- Job: the one structural piece of an 85 mm camera quadcopter. It carries four motors, the electronics and the battery holder.
- Datum: centre of the top face, nose toward −y, sizes in mm.
- Motors at (±30.05, ±30.05), flange 9.6 across. Each takes three M1.4 screws from below on a 6.6 circle, one of them pointing outward. A 2.9 clip turns with the shaft, whose end reaches 1.5 below the top face.
- Four M2 screws at (±18.03, 0) and (0, ±18.03) must stand upright before the boards go on.
- Below: a battery holder 10 wide in y, reaching x = ±21.1.
- A USB socket, 8.9 × 3.3, hangs through at (0, 12.7). Two 1.8 battery leads pass beside it, near (7.5, 11.8).
- Motor leads wind once round each arm.
- Load: a 40 N upward knock at any motor, without damage.
- As light as that allows; 200 a year.

The 40 N knock sets the section. In 2 mm glass-epoxy, an arm 5.4 wide at 18.5 from the motor sees 40 × 18.5 / 3.6 = 206 MPa, about half the laminate's bending strength along the weave. So the weave follows the arms. The laminate also does not conduct, which matters where battery leads pass a routed edge.

Each arm narrows to 4.4 near the motor, where the moment is small, and ends in a 12 mm pad under the flange. A 3.5 hole clears the turning clip.

The rear window passes the socket and leads. The front one matches it and saves about 0.6 g. Between them a 14 mm bar backs the battery holder. The strips beside the front and rear screws narrow to 1.45.

The four stack holes are tapped M2, so the screws stand fast as posts. The outline is drilled and routed, with no concave corner under R1.5, so a 3 mm cutter can follow it.

The part in OpenSCAD (millimetres):

```openscad
// Frame plate. The origin is the centre of the underside; the brief's datum, the top face, is at z = 2.

$fn = 96;

DIAGONAL = 85;
STACK_PITCH = 25.5;  // whoop board pattern, M2, turned 45 degrees
STACK_R = STACK_PITCH / sqrt(2);
STACK_SCREW_D = 2;
PLATE_T = 2;
PAD_R = 6;
BOSS_R = 2.8;
NECK_AT = 35.8;
NECK_W = 4.4;
NECK_FILLET = 1.5;
WAIST_R = 10.2;
WAIST_ANGLE = 45;
WINDOW_W = 20;
WINDOW_IN = 7;
WINDOW_OUT = 15.9;
WINDOW_R_IN = 2;
WINDOW_R_OUT = 4;
WINDOW_BLEND = 3;
MOTOR_PCD = 6.6;  // three-hole micro motor pattern, M1.4
MOTOR_SCREWS = 3;
MOTOR_HOLE = 1.5;
SHAFT_HOLE = 3.5;  // clears the turning clip

function polar(r, angle) = r * [cos(angle), sin(angle)];

// The angle on the circle where a tangent from the point meets it.
function touch(centre, r, point, side) =
    let (way = point - centre)
    atan2(way.y, way.x) + side * acos(r / norm(way));

// Points along an arc, without its end point.
function arc(centre, r, from, to) =
    let (n = ceil(abs(to - from) * $fn / 360))
    [for (i = [0 : n - 1]) centre + polar(r, from + (to - from) * i / n)];

// An arm springs back from up to 80 N at its motor: 7 of bend, 0.3 J
boss = [STACK_R, 0];
pad = polar(DIAGONAL / 2, 45);
waist = boss + polar(BOSS_R + WAIST_R, WAIST_ANGLE);
neck = polar(NECK_AT, 45) + polar(NECK_W / 2, -45);

module outline() {
    waist_end = touch(waist, WAIST_R, neck, 1);
    eighth = concat(
        arc(boss, BOSS_R, 0, WAIST_ANGLE),
        arc(waist, WAIST_R, 180 + WAIST_ANGLE, waist_end),
        [waist + polar(WAIST_R, waist_end), neck],
        arc(pad, PAD_R, touch(pad, PAD_R, neck, 1), 45),
        [pad + polar(PAD_R, 45)]
    );
    quarter = concat(
        eighth,
        [for (i = [len(eighth) - 2 : -1 : 1]) [eighth[i].y, eighth[i].x]]
    );
    offset(r = -NECK_FILLET) offset(delta = NECK_FILLET)
        polygon([for (a = [0 : 90 : 270], p = quarter)
            [p.x * cos(a) - p.y * sin(a), p.x * sin(a) + p.y * cos(a)]]);
}

module window() {
    stack = [0, STACK_R];
    blend_angle = acos((STACK_R - WINDOW_OUT + WINDOW_BLEND) / (BOSS_R + WINDOW_BLEND));
    blend = stack + polar(BOSS_R + WINDOW_BLEND, 270 + blend_angle);
    half = concat(
        arc(stack, BOSS_R, 270, 270 + blend_angle),
        arc(blend, WINDOW_BLEND, 90 + blend_angle, 90),
        [[blend.x, WINDOW_OUT]],
        arc([WINDOW_W / 2 - WINDOW_R_OUT, WINDOW_OUT - WINDOW_R_OUT], WINDOW_R_OUT, 90, 0),
        [[WINDOW_W / 2, WINDOW_OUT - WINDOW_R_OUT]],
        arc([WINDOW_W / 2 - WINDOW_R_IN, WINDOW_IN + WINDOW_R_IN], WINDOW_R_IN, 0, -90),
        [[WINDOW_W / 2 - WINDOW_R_IN, WINDOW_IN]]
    );
    polygon(concat(
        half,
        [for (i = [len(half) - 1 : -1 : 1]) [-half[i].x, half[i].y]]
    ));
}

module motor_holes() {
    circle(d = SHAFT_HOLE);
    for (i = [0 : MOTOR_SCREWS - 1])
        rotate(i * 360 / MOTOR_SCREWS)
            translate([MOTOR_PCD / 2, 0])
                circle(d = MOTOR_HOLE);
}

linear_extrude(height = PLATE_T)
    difference() {
        outline();

        window();
        mirror([0, 1]) window();

        // tapped, so that the stack screws stand fast as posts
        for (a = [0 : 90 : 270])
            rotate(a) translate([STACK_R, 0]) circle(d = STACK_SCREW_D);

        for (a = [45 : 90 : 315])
            rotate(a) translate([DIAGONAL / 2, 0]) motor_holes();
    }
```
